- Covers one end of a tracked pool cleaner, holds the running gear's outer ends and carries a handle pivot.
- Datum: x outward from the housing's upper wall, y from mid-length, z from the floor.
- Axles, 10 mm, end at x 45, y ±168, z 47.5; M5 end screws; 320 N toward the middle.
- Pulley bearing, bore 12 mm: x 34 to 42, y 0, z 125; up to 220 N, mostly down.
- Guide-wheel stubs, 16 mm, drafted to 15.4 mm at the tip: y ±62, z 109, ending at x 46. Turning parts reach x 44.5; the outermost are loose wheel flanges round the axles, bore 18 mm, which the plate must keep on.
- Handle slider, neck 24.9 × 14.6 mm: travels between y ±47 at z 210; lifts with 200 N, or 400 N if this side takes it all. A sprung catch 30 mm wide and 22 mm high, top at z 255, blocks it and drops 8 mm; its 8 mm spring stands at y 0, z 175.
- Two foam blocks, 120 × 36 × 34.5 mm: y ±66, z 49.
- Two 3.9 mm screws into the housing: y ±52, z 210.
- Supply lead, 13 mm, with a 24 mm plug: enters the housing at y −64, z 169.
- Sun, chlorine; 2,000 a year.

So many positions have to agree that one moulding should hold them all. ASA keeps its strength and colour in sun. The plate is a 3 mm shell with two levels: an arch out to x 50 over the track, and a pad at x 16 for the handle.

Inside the arch stand sockets for the axles and for the tips of the guide-wheel stubs, which are thereby held at both ends. The bearing sits on a hollow 12 mm stub. Its middle is 4 mm from the thicker root, so 220 N gives 220 × 4 / 145 mm³ = 6.1 MPa. Ribs spread that pull into the arch. Shallow frames locate the foam blocks.

The slider runs in a slot 119 × 15 mm. Sunken lugs at the slot's ends take the two housing screws, so no further holes show. A notch in the top of the pad guides the catch, with a seat for its spring below.

The lead's hole is 26 mm, so the 24 mm plug passes, and it flares outward. Its middle is at y −65, z 175, 6 mm above the lead's, because a hole centred on the lead would cut into the arch; the lead still clears the edge by 0.4 mm. The flare runs on past the pad's face, at the same 15°, to x 17.5, the height of the fillet at the arch's foot. If it stopped at the face, a sliver of that fillet, up to 0.3 mm thick, would hang over the hole as an undercut.

The part in build123d (millimetres):

```python
"""Cable side plate. Here x runs from the middle of the housing, so the brief's x 0 lies at CAP_X, 164; y and z are the brief's."""

import math
from functools import cache, partial
from build123d import *

WALL = 3
DRAFT, SHUT_OFF = 0.6, 4  # the lean of moulded walls, and of the edges along which a mould's halves shut on each other
FILLET, THIN_FILLET, RIB_FILLET = 1.5, 1.2, 0.6  # inside corners: between walls, between thin walls, and at ribs or beside a seat
CLEAR = 4.4
CAP_X = 164
GROMMET_D = 26
PLATE_HOLE_AT = (-65, 175)
FLOAT_SIZE, FLOAT_Y, FLOAT_Z = (120, 36, 34.5), 66, 49
AXLE_Y, AXLE_D, AXLE_END = 168, 10, 209
ROLLER_R = 47.5
PULLEY_Z = 125
GUIDE_Y = 62
GUIDE_Z = 109
STUB_D = 16
TRACK_X = 180
TRACK_W = 25
WHEEL_W = TRACK_W + 1
FLANGE_W = 2.5
END_PLAY = 0.8  # at each end of a roller
PLATE_X, PAD_X, PAD_TOP = 214, 180, 255
ARCH_HALF = [(208, 23.5, 24), (156, 121, 150), (0, 191, 215)]
PAD_HALF = [(142, 105), (66, PAD_TOP, 14)]
FENDER_Z, BEAD_R = 91, 61
PIVOT_Y, PIVOT_Z = 47, 210
SLOT_H, SLIDER_L, SLOT_SCREW_Y = 15, 25, 52
CATCH_W, CATCH_H, CATCH_TRAVEL = 30, 22, 8
CATCH_SPRING_Z = 175
XY, YZ, XZ = Plane.XY, Plane.YZ, Plane.XZ


def slope(degrees):
    return math.tan(math.radians(degrees))


def polar(radius, degrees):
    return radius * math.cos(math.radians(degrees)), radius * math.sin(math.radians(degrees))


def both(half):
    """An outline from its right half, listed upward."""
    return half + [(-p[0], *p[1:]) for p in reversed(half) if p[0]]


def box(u0, u1, v0, v1, r=0):
    return [(u0, v0, r), (u1, v0, r), (u1, v1, r), (u0, v1, r)]


def rect(width, height, r=0):
    return box(-width / 2, width / 2, -height / 2, height / 2, r)


def slot(length, width):
    return rect(length, width, width / 2 - 0.01)


def pair(u, v):
    return [(-u, v), (u, v)]


def sector(inner, outer, start, end):
    """A piece of a ring, between two angles."""
    on = lambda r: [polar(r, a) for a in (start, (start + end) / 2, end)]
    return Face(Wire([Edge.make_three_point_arc(*on(outer)), Edge.make_line(on(outer)[2], on(inner)[2]),
                      Edge.make_three_point_arc(*on(inner)[::-1]), Edge.make_line(on(inner)[0], on(outer)[0])]))


def sketch(shape, inset=0.0):
    """A face from a diameter, or from corners (u, v, radius), with its edge moved inward by inset."""
    if isinstance(shape, Face):
        return shape
    if isinstance(shape, (int, float)):
        return Face(Wire.make_circle(shape / 2 - inset))
    if sum(a[0] * b[1] - b[0] * a[1] for a, b in zip(shape, shape[1:] + shape[:1])) < 0:
        shape = shape[::-1]
    points, corners = [Vector(p[0], p[1]) for p in shape], []
    for k, point in enumerate(points):
        come, go = (point - points[k - 1]).normalized(), (points[(k + 1) % len(points)] - point).normalized()
        bend = math.atan2(come.cross(go).Z, come.dot(go))
        side = math.copysign(1, bend)
        inward = Vector(-come.Y - go.Y, come.X + go.X).normalized()
        point += inward * (inset / math.cos(bend / 2))
        if len(shape[k]) > 2 and shape[k][2]:
            r = max(shape[k][2] - side * inset, 0.3)
            reach = r * math.tan(abs(bend) / 2)
            corners.append([point - come * reach, point + inward * (side * r * (1 / math.cos(bend / 2) - 1)), point + go * reach])
        else:
            corners.append([point])
    edges = []
    for corner, following in zip(corners, corners[1:] + corners[:1]):
        if len(corner) == 3:
            edges.append(Edge.make_three_point_arc(*corner))
        edges.append(Edge.make_line(corner[-1], following[0]))
    return Face(Wire(edges))


def pad(plane, shape, start, end, taper=0.0, inset=0.0, edge=0.0, root=0.0, at=((0, 0),), mode=Mode.ADD):
    """Extrudes a sketch from start to end along the plane's normal, narrowing by taper; edge rounds the far end, and root the corner with the wall that it stands on; at repeats it."""
    way = plane.z_dir * math.copysign(1, end - start)
    with BuildPart() as feature:
        extrude(plane.offset(start) * sketch(shape, inset), amount=abs(end - start), dir=way)
        if taper:
            draft([f for f in feature.faces() if abs(f.normal_at().dot(way)) < 0.5], Plane(plane.offset(start).origin, z_dir=way), taper)
        if edge:
            fillet(feature.faces().sort_by(Axis((0, 0, 0), way))[-1].edges(), edge)
        if root:
            foot = feature.faces().sort_by(Axis((0, 0, 0), way))[0].edges()
            extrude(plane.offset(start) * sketch(shape, inset - 2 * root), amount=WALL, dir=-way)
            fillet([e for e in feature.edges() if any((e.center() - f.center()).length < 0.01 for f in foot)], root)
            split(bisect_by=Plane(plane.offset(start).origin, z_dir=way))
    add([feature.part.moved(Location(plane.x_dir * u + plane.y_dir * v)) for u, v in at], mode=mode)


def spin(profile, plane=XY, at=((0, 0),), mode=Mode.ADD):
    """Revolves a profile (radius, height, corner radius) about the plane's normal."""
    with BuildPart() as feature:
        revolve(XZ * sketch(profile), Axis.Z)
    add([feature.part.moved(Location(plane) * Pos(u, v)) for u, v in at], mode=mode)


pocket = partial(pad, mode=Mode.SUBTRACT)
trim = partial(pad, mode=Mode.INTERSECT)
ARCH, PAD = both(ARCH_HALF), both(PAD_HALF)
SLOT_L = 2 * PIVOT_Y + SLIDER_L
NOTCH_X, NOTCH_Y, NOTCH_Z = CAP_X + 4, CATCH_W / 2 + 0.3, PAD_TOP - CATCH_H - CATCH_TRAVEL
NOTCH = box(-NOTCH_Y, NOTCH_Y, NOTCH_Z, PAD_TOP + 5)
BEARING = (12, 28, 8)  # 6001
BEARING_X = TRACK_X + WHEEL_W - BEARING[2]


@cache
def plate_body(inset):
    """The solid form of a side plate, inset below its skin: the arch over the track and the pad for the handle."""
    with BuildPart() as body:
        pad(YZ, ARCH, CAP_X, PLATE_X - inset, 1, inset, 5 - inset)
        pad(YZ, PAD, CAP_X, PAD_X - inset, 2, inset, 7 - inset)
        fillet(body.edges(Select.NEW).filter_by_position(Axis.X, CAP_X + 1, PAD_X + 1), FILLET + inset)
    return body.part


FENDER_CUT = [(CAP_X - 1, 0), (AXLE_END, 0), (AXLE_END, FENDER_Z), (PAD_X, FENDER_Z + (AXLE_END - PAD_X) * slope(SHUT_OFF)), (CAP_X - 1, FENDER_Z + 14)]


def handle_slot():
    """Through the pad, and on down to the sunken lugs at its ends."""
    outline, behind = slot(SLOT_L, SLOT_H), PAD_X - WALL
    pocket(YZ, outline, PAD_X, behind, DRAFT, at=[(0, PIVOT_Z)])
    pocket(YZ, outline, behind, CAP_X + WALL, SHUT_OFF, WALL * slope(DRAFT), at=[(0, PIVOT_Z)])


@cache
def make_side_plate():
    inside, behind = PLATE_X - WALL, PAD_X - WALL
    axles, guides, floats = pair(AXLE_Y, ROLLER_R), pair(GUIDE_Y, GUIDE_Z), pair(FLOAT_Y, FLOAT_Z)
    with BuildPart() as plate:
        add(plate_body(0))
        add(plate_body(WALL), mode=Mode.SUBTRACT)
        pocket(XZ, FENDER_CUT, -220, 220)
        # raised beads: one under the crown and one round each axle
        pad(YZ, sector(198, 205, 74, 106), PLATE_X, PLATE_X + 1, at=[(0, -44)])
        for side in (-1, 1):
            pad(YZ, sector(BEAD_R - 1.5, BEAD_R + 1.5, 90 + side * 36, 90 + side * 92), PLATE_X, PLATE_X + 0.8, at=[(side * AXLE_Y, ROLLER_R)])
        # axle sockets, each in a ring that keeps the wheel's flange on
        pad(YZ, 23, inside, TRACK_X + WHEEL_W + FLANGE_W + END_PLAY, root=RIB_FILLET, at=axles)
        pocket(YZ, 19.5, TRACK_X + WHEEL_W, inside, at=axles)
        pad(YZ, 16, inside, AXLE_END - 8, 1, root=RIB_FILLET, at=axles)
        pocket(YZ, AXLE_D + 0.3, AXLE_END - 8, AXLE_END, DRAFT, at=axles)
        pocket(YZ, 5.5, AXLE_END, PLATE_X, at=axles)
        pocket(YZ, 13.5, PLATE_X, PLATE_X - 2, 10, at=axles)
        # stub for the pulley's bearing, ribbed against the track's pull; sockets for the guide wheels' stubs; frames for the floats
        pad(YZ, rect(1.8, 80), inside, inside - 4, 1, root=RIB_FILLET, at=[(0, PULLEY_Z)])
        for y, z in guides:
            pad(YZ, [(0, PULLEY_Z - 0.9), (y, z - 0.9), (y, z + 0.9), (0, PULLEY_Z + 0.9)], inside, inside - 4, 1, root=RIB_FILLET)
        pad(YZ, 16, inside, BEARING_X + BEARING[2], 1, root=THIN_FILLET, at=[(0, PULLEY_Z)])
        spin([(0, BEARING_X - 0.5), (5.4, BEARING_X - 0.5), (BEARING[0] / 2 - 0.02, BEARING_X + 0.5), (BEARING[0] / 2 - 0.02, inside), (0, inside)], YZ, [(0, PULLEY_Z)])
        pocket(YZ, 7.4, BEARING_X - 0.5, inside, DRAFT, at=[(0, PULLEY_Z)])
        pad(YZ, STUB_D + 4, inside, TRACK_X + WHEEL_W + 0.6, 1, root=RIB_FILLET, at=guides)
        pocket(YZ, STUB_D - 0.2, TRACK_X + WHEEL_W + 0.6, inside, 1, edge=RIB_FILLET, at=guides)
        pad(YZ, rect(FLOAT_SIZE[0] + 4.2, FLOAT_SIZE[1] + 4.2, 2), inside, inside - 10, 1, root=RIB_FILLET, at=floats)
        pocket(YZ, rect(FLOAT_SIZE[0] + 0.5, FLOAT_SIZE[1] + 0.5), inside - 10, inside, 1, edge=RIB_FILLET, at=floats)
        # the handle's slot, dished at each end, where a sunken lug takes a screw
        for side in (-1, 1):
            end = (side * (SLOT_L - SLOT_H) / 2, PIVOT_Z)
            with BuildPart(mode=Mode.PRIVATE) as lug:
                pad(YZ, SLOT_H + 5, behind, CAP_X, 1, root=RIB_FILLET, at=[end])
                trim(YZ, box(side * (PIVOT_Y + 7.5), side * SLOT_L, PIVOT_Z - 15, PIVOT_Z + 15), behind, CAP_X, 1)
                pad(YZ, SLOT_H - 1.6, CAP_X, CAP_X + WALL, at=[end])
            add(lug.part)
            pocket(YZ, 32, PAD_X, PAD_X - 1, 70, at=[end])
        handle_slot()
        pocket(YZ, CLEAR, CAP_X, CAP_X + WALL, at=pair(SLOT_SCREW_Y, PIVOT_Z))
        # notch for the thumb catch, and the seat of its spring
        pad(YZ, box(-NOTCH_Y - 2.4, NOTCH_Y + 2.4, NOTCH_Z - 2.4, PAD_TOP - 2.5), behind - 2, NOTCH_X, 1)
        pad(YZ, box(-NOTCH_Y - 2.4, NOTCH_Y + 2.4, NOTCH_Z - 2.4, PAD_TOP - 5), behind, behind - 2, root=RIB_FILLET)
        pocket(YZ, NOTCH, CAP_X, PAD_X, -DRAFT)
        pad(YZ, box(-7, 7, CATCH_SPRING_Z - 2.5, CATCH_SPRING_Z + 18), behind, CAP_X + 4, 1, root=RIB_FILLET)
        pocket(YZ, box(-4.6, 4.6, CATCH_SPRING_Z - 0.05, CATCH_SPRING_Z + 20, RIB_FILLET + 0.2), CAP_X + 4, behind, DRAFT, edge=RIB_FILLET)
    return plate.part


@cache
def make_cable_side_plate():
    with BuildPart() as plate:
        add(make_side_plate())
        pocket(YZ, GROMMET_D, PAD_X - WALL, PAD_X + FILLET, -15, at=[PLATE_HOLE_AT])  # passes the cable's plug; cut on through the fillet at the arch's foot, which would overhang it
    return plate.part


result = make_cable_side_plate()
```
